- Hinge between a motor-driven slide and the pickup of a roughness tester. It lets the pickup's skid follow the work and presses it down.
- Datum: the hinge's middle. The skid touches the work 96.4 mm ahead.
- Two seats in one plane, each 4 mm long, the slide's 8 wide and the pickup's 9, begin 3 mm either side of the datum. Each has two M1.6 threads, 4 mm apart across, 5 mm from the datum. A steel plate, 4 x 8 x 1 mm, under the screws' heads clamps the leaf over the seat's whole length.
- Shoulders close the far ends of the seats, 14 mm apart. The pickup must come out in line with the slide.
- Skid force: about 0.2 N, of which the pickup's weight gives 0.07, and never over 0.4 N.
- Motion: 1° up from the working position; 2.2° down to a stop that takes rough handling.
- 0 to 40 °C, oil and dust; no play or stick is allowed. Make 2,000 a year.

A pivot pin would need play to turn, and that play would show in the trace. A leaf bends without play or friction. It is laser cut from 0.3 mm spring-hard 301, 14 x 8 mm, with 6 mm free between the seats.

Its stiffness is 193,000 x 8 x 0.3³ / 12 / 6 = 580 N mm/rad. The leaf is set 1.2° downward on a former, which gives 12.1 N mm, or 12.1 / 96.4 = 0.126 N at the skid. With the weight that makes 0.2 N.

Lifting by 1° adds 0.1 N. A 0.4 mm leaf would add 0.25 and exceed the 0.4 N allowed. At full lift the leaf is bent 2.2°, and the stress is 193,000 x 0.3 x 0.038 / (2 x 6) = 183 MPa, low for this steel.

The straight ends butt on the two shoulders and line the pickup up. The 1.9 mm holes leave the M1.6 screws loose, so that they don't fight the shoulders.

CAD program (FreeCAD, mm):

```python
"""Skid spring, drawn flat, as it lies at work.

x runs ahead, to the pickup, and z up. The origin is on the underside, midway between
the slide's two screws; the hinge's middle is at x = 5.
"""

import FreeCAD as App
import Part
from FreeCAD import Vector

LEAF_W = 8
LEAF_HOLES = (-2, 2)
LEAF_HOLE = 1.9
CLAMP_L = 4
CORNER_R = 0.5
SKID_LEAF_T = 0.3
SKID_LEAF_SPAN = 10


def holes(d, depth, places, way=Vector(0, 0, -1)):
    return [Part.makeCylinder(d / 2, depth, Vector(*place), way) for place in places]


length = SKID_LEAF_SPAN + CLAMP_L
thickness = SKID_LEAF_T
rows = [0, SKID_LEAF_SPAN]

piece = Part.makeBox(length, LEAF_W, thickness, Vector(-CLAMP_L / 2, -LEAF_W / 2, 0))
corners = [e for e in piece.Edges if abs(e.Length - thickness) < 1e-6]
piece = piece.makeFillet(CORNER_R, corners)
piece = piece.cut(holes(LEAF_HOLE, thickness, [(x, y, thickness) for x in rows for y in LEAF_HOLES]))

result = piece
Part.show(result)
```
